The water manifold of a vacuum pump is open at one end of its gallery, and we need a closure that goes on and off by hand, even wet. Datum: the manifold's end face, on the gallery's axis, which is level. A male thread, M24x1.5 and 9 mm long, stands out from a 30 mm collar there. An O-ring of 24 x 1.5 mm lies round the thread's root, against the collar. Pressure inside reaches 1.1 bar. The deck's underside is 18 mm above the axis, a deck rib stands 20 mm to one side, and the tank's wall is 46 mm beyond the end face. Tank water with traces of ethanol splashes the part all day. Quantity: 5,000 a year.

Pressure tries to push the cap off with 0.11 x 573 mm² = 63 N, taking 1.1 bar over the O-ring's 27 mm outside diameter. An M24x1.5 thread holds that easily. The thread room is 10 mm deep for a 9 mm spigot, so the cap's rim meets the collar before the spigot touches bottom. At the mouth a recess 1.2 mm deep squeezes the 1.5 mm ring by 20%, however hard the cap is turned. A rib across the end, 24 mm long and 7 mm high, gives the fingers a grip, so no tool is needed. The cap is 30 mm across, which clears the deck by 3 mm, and the wall round the thread and the end are about 3 mm thick. It is injection moulded in PP, which stands water and ethanol, with the inside thread formed on an unscrewing core.

The part in build123d (millimetres):

```python
"""End cap.

The origin is the middle of its mouth, on the manifold's end face. Z is the gallery's axis, level in use; the cap reaches away from the manifold toward -Z.
"""

import math
from build123d import *

WALL = 3
DRAFT = 1
RIB = 2.2
JOINT_D = 18
JOINT_L = 9
RING_SEAT = (1.8, 1.2)
CAP_THREAD = 24
CAP_L = 13


def tan(degrees):
    return math.tan(math.radians(degrees))


def turned(points):
    """A round body from its outline (radius, z), closed along the axis."""
    with BuildPart() as body:
        with BuildSketch(Plane.XZ):
            with BuildLine():
                Polyline((0, points[0][1]), *points, (0, points[-1][1]), close=True)
            make_face()
        revolve(axis=Axis.Z)
    return body.part


def peg(d, z0, z1, lean=DRAFT):
    """A boss or cored hole that narrows from z0 to z1."""
    return turned([(d / 2, z0), (d / 2 - abs(z1 - z0) * tan(lean), z1)])


def socket(z, way, d=JOINT_D, length=JOINT_L, seat=RING_SEAT):
    """Outline of a female thread, from its mouth at z, where the O-ring lies."""
    wide, deep = seat
    return [(d / 2 + wide, z), (d / 2 + wide, z + way * deep), (d / 2, z + way * deep), (d / 2, z + way * (length + 1))]


def rib(a, b, z0, z1, width=RIB):
    """A drafted rib from a to b, with its root at z0."""
    with BuildPart() as wall:
        with BuildSketch(Plane.XY.offset(z0)):
            with Locations(Location(((a[0] + b[0]) / 2, (a[1] + b[1]) / 2), math.degrees(math.atan2(b[1] - a[1], b[0] - a[0])))):
                Rectangle(math.dist(a, b), width)
        extrude(amount=z1 - z0, taper=0.7)
    return wall.part


CAP_ROOM = socket(0, -1, CAP_THREAD)

with BuildPart() as cap:
    add(peg(CAP_THREAD + 2 * WALL, 0, -CAP_L))
    add(rib((-CAP_THREAD / 2, 0), (CAP_THREAD / 2, 0), -CAP_L, -CAP_L - 7, WALL))  # for the fingers
    add(turned(CAP_ROOM), mode=Mode.SUBTRACT)

result = cap.part
```
